Please design the grip for the end of a brake's hand lever. A fitter pushes it sideways with about 60 N to free the brake, sometimes in gloves, and lets it spring back. It must survive 200 N.

The lever is a Ø10 steel rod. Above its shoulder an M8 end stands out 18 mm; the first 2 mm are a plain neck. The grip screws down to that shoulder.

It sits in the open on a motor in wet, dusty halls, near warm metal. There is free space around and above it. We fit one to a motor, 4,000 a year.

Fingers push from the side, so a small round body that widens upward is enough: Ø15 at the foot, Ø19 near the top, 25 high. The wider top keeps a glove from sliding off, and its edge is rounded.

Bakelite doesn't rust or soften near a warm motor. It is hot pressed over a threaded core that is screwed out, so no metal insert is needed. The mould parts at the widest line, 22 mm up, and both halves draw freely from there.

The hole is 21 deep for an 18 mm stud, so the foot seats on the shoulder before the stud bottoms. That leaves 4 mm of roof. The wall is 3.5 mm at the foot, its thinnest place beside the thread. The neck carries nothing, so 200 N spread over 8 x 16 mm of thread is 1.56 MPa on average. Pushed at the widest line, 12 mm above the middle of that thread, it peaks at 1.56 x (1 + 6 x 12 / 16) = 8.6 MPa, still far below the 50 MPa or so that bakelite stands even in tension.

CAD program (build123d, mm):

```python
"""Knob."""

from build123d import *

LEVER_TIP = 18
KNOB_L, KNOB_D, KNOB_FOOT_D = 25, 19, 15


def outline(*corners):
    """A closed outline through corners (u, v) or (u, v, radius)."""
    with BuildSketch() as sketch:
        with BuildLine():
            Polyline(*[corner[:2] for corner in corners], close=True)
        make_face()
        for u, v, radius in (corner for corner in corners if len(corner) == 3):
            fillet(sketch.vertices().sort_by_distance((u, v))[0], radius)
    return sketch.sketch


def turned(*corners, mode=Mode.ADD):
    """Revolves an outline of (r, z) about z."""
    revolve(Plane.XZ * outline(*corners), Axis.Z, mode=mode)


with BuildPart() as part:
    turned((4, 0), (KNOB_FOOT_D / 2, 0), (KNOB_D / 2, KNOB_L - 3), (KNOB_D / 2 - 0.3, KNOB_L - 0.5, 2.5), (0, KNOB_L), (0, LEVER_TIP + 3), (4, LEVER_TIP + 3))

result = part.part
```
